Two of these side by side hold a patient's pelvis plate out from a block, and let a therapist set its depth by hand.

The block is 35 mm deep with 25 mm bores. The pelvis plate, 8 mm thick, is fixed to the front end by an M10 countersunk screw. A 30 mm washer with an M8 screw closes the rear end and stops the travel, which must be 40 mm in steps of 10. A locking screw enters one of the bores from the side at the block's mid-depth; its dog point is 5.5 mm across and 4 long, with an M8 shoulder behind it.

Worst load on each: 500 N downward, acting 128 mm ahead of its front end. Expect sweat and cleaning fluid. 200 a year.

Block depth plus travel gives the length: 35 + 40 = 75 mm. Fully out, the load acts 168 mm from the block's face, so the rod carries 84 N m. At 24.94 mm diameter that is 55 MPa. Stainless 303 bears it and turns easily, but its sulphur lets salt and chlorine pit it sooner than 304. Sweat and cleaning fluid creep into the bore and the index holes, where no cloth reaches, so uncoated 303 misses the brief. The rod must be made of stainless 316 instead: it turns more slowly, but yields only at about 200 MPa and needs no coating. Bleach must still be rinsed off it. The 0.06 mm of play lets it slide by hand.

The front joint sees 500 × 128 = 64 N m, which tries to prise the rod's end off the plate. About its 12 mm edge radius that is 5.3 kN, so the M10 thread is 20 mm deep. The rear M8 only holds a washer and gets 16.

Five index holes, 5.6 mm across and 4.5 deep, sit 10 mm apart from 17.5 mm off the rear end. The dog point fixes the step and the screw's shoulder clamps the rod. The holes are shallow enough to leave 3 mm to the M10 thread, and 1.3 mm under the drill's point. A jig places them.

CAD program (OpenSCAD, mm):

```openscad
// Support rod; its rear end lies at z = 0. The locking screw's dog point enters one of the index holes, and its shoulder clamps the rod.

$fn = 96;

SUPPORT_RANGE = [90, 130];
SUPPORT_STEP = 10;
SUPPORT_ROD_D = 25;
SUPPORT_BLOCK = [120, 80, 35];
DOG_D = 5.5;
DOG_LENGTH = 4;
SUPPORT_ROD_LENGTH = SUPPORT_BLOCK[2] + SUPPORT_RANGE[1] - SUPPORT_RANGE[0];
PITCH = [[8, 1.25], [10, 1.5]];
LEAD_IN = 0.4;
eps = 0.01;

// A blind thread's core runs three pitches deeper.
module tapped_hole(d, depth) {
    pitch = lookup(d, PITCH);
    translate([0, 0, -eps]) {
        cylinder(d = d, h = depth + eps);
        cylinder(d = d - pitch, h = depth + 3 * pitch + eps);
    }
}

SUPPORT_ROD_FIT = SUPPORT_ROD_D - 0.06;

module rod_blank() {
    r = SUPPORT_ROD_FIT / 2;
    rotate_extrude()
        polygon([
            [0, 0],
            [r - LEAD_IN, 0],
            [r, LEAD_IN],
            [r, SUPPORT_ROD_LENGTH - LEAD_IN],
            [r - LEAD_IN, SUPPORT_ROD_LENGTH],
            [0, SUPPORT_ROD_LENGTH]
        ]);
}

difference() {
    rod_blank();

    tapped_hole(8, 16);

    translate([0, 0, SUPPORT_ROD_LENGTH])
        rotate([180, 0, 0])
            tapped_hole(10, 20);

    // index holes
    for (k = [0 : SUPPORT_STEP : SUPPORT_RANGE[1] - SUPPORT_RANGE[0]])
        translate([-SUPPORT_ROD_D / 2, 0, SUPPORT_BLOCK[2] / 2 + k])
            rotate([0, 90, 0])
                cylinder(d = DOG_D + 0.1, h = DOG_LENGTH + 0.5);
}
```
